A strip that seats a hinge rod on the thin wall of a tipping bait tub, so that the rod's torque doesn't work on two screws alone.

- Datum: middle of the rod, on the tub's flat outer wall.
- Rod: 10 mm diameter, 223 mm long, its surface 1 mm off the wall.
- M3 screws pass through rod, strip and wall at 81 mm on each side of the datum.
- The wall is 1.8 mm plastic sheet. It is flat for 105 mm each way along the rod, and for 9 mm below the rod's line.
- Torque: 0.45 N m in use, 1.27 N m if the drive stalls.
- Outdoors, wet, in sun.
- 600 a year.

A round rod touches a flat wall along a line and can rock on it. The saddle turns that line into a face 190 x 11 mm. At stall the pressure at its edges is 6 x 1,270 / (190 x 11²) = 0.33 MPa, which a 1.8 mm wall bears easily.

It is printed in ASA, flat on the back that is bonded to the tub. That gives a good glue face and needs no support. The groove has a radius of 5.1 mm, 0.1 mm more than the rod's, and leaves a 1 mm web, as the rod's distance from the wall demands. At 3.4 mm thick, the strip reaches 2.4 mm up the rod and still keeps about 1.2 mm of flat land on each side.

Two 3.4 mm holes, 162 mm apart, pass the screws. The 11 mm width stays on the flat part of the wall.

CAD program (OpenSCAD, mm):

```openscad
// Hinge saddle. Spreads the rod's torque along the hopper's thin wall; its back is z = 0.

$fn = 96;

ROD_D = 10;
ROD_L = 223;
SADDLE = [190, 11, 3.4];
SADDLE_WEB = 1;  // between rod and hopper
ROD_SCREWS = 162;
M3_HOLE = 3.4;
CORNER_R = 1;

groove = ROD_D / 2 + 0.1;

module outline() {
    difference() {
        offset(r = CORNER_R)
            square([SADDLE[0] - 2 * CORNER_R, SADDLE[1] - 2 * CORNER_R], center = true);
        for (x = [-ROD_SCREWS / 2, ROD_SCREWS / 2])
            translate([x, 0])
                circle(d = M3_HOLE);
    }
}

difference() {
    linear_extrude(height = SADDLE[2])
        outline();
    translate([0, 0, SADDLE_WEB + groove])
        rotate([0, 90, 0])
            cylinder(r = groove, h = ROD_L, center = true);
}
```
